A steel tube of 88.9 mm outside diameter lies across the front of a robot's lower arm and keeps a hanging hose out of the shoulder joint. One stay on each side of the arm holds it, square to the tube: taking the rear of two M10 threaded holes in the arm's flat side pad as datum, the other hole is 45 mm forward and 10 mm down, and the tube's axis 207 mm forward and 48 mm down. The tube weighs 2.8 kg and takes the push of the hose while the arm swings, in foam dust; design the stay, of which 400 are needed a year.

All interfaces lie in one plane, so the stay is a flat piece, laser-cut from 6.35 mm mild steel. The laser cuts the outline and all three holes in one go, and S235 welds well to the tube.

The tube passes through a hole of 90.2 mm. A play of only 0.3 mm would let in only a tube that is close to its nominal size. Common structural tube may be 1% over, which is 89.8 mm, and would miss such a hole of 89.2 mm by 0.6 mm; it enters this one with 0.4 mm to spare. With a tube of nominal size centred, the gap is 0.65 mm all round, which a fillet weld still closes. A ring 11.35 mm wide remains outside the hole.

At the arm the end is rounded to 24 mm radius about the rear screw, which leaves 18.5 mm of steel beyond its 11 mm hole. Straight edges run from there to the ring round the tube. The plate thus widens toward the weld and has no inside corner where a crack could start.

Even the whole tube weighs less than 28 N, so the thickness is there for stiffness against the hose and for knocks.

CAD program (OpenSCAD, mm):

```openscad
// Guard stay.
//
// X points forward and Y up. The origin is the axis of the arm's shoulder joint, so the rear screw hole, the brief's datum, lies at (15, 360).

$fn = 180;

CLEAR_10 = 11;  // clearance hole for an M10 screw
GUARD_AT = [222, 312];
GUARD_D = 88.9;
STAY_T = 6.35;
STAY_SCREWS = [[60, 350], [15, 360]];
STAY_PAD = 24;

eps = 0.01;

module outline() {
    hull() {
        translate(STAY_SCREWS[1]) circle(r = STAY_PAD);
        translate(GUARD_AT) circle(r = GUARD_D / 2 + 12);
    }
}

module hole(at, d) {
    translate([at[0], at[1], -eps])
        cylinder(d = d, h = STAY_T + 2 * eps);
}

difference() {
    linear_extrude(height = STAY_T) outline();
    for (at = STAY_SCREWS) hole(at, CLEAR_10);
    hole(GUARD_AT, GUARD_D + 1.3);  // the tube may be 1% over size
}
```
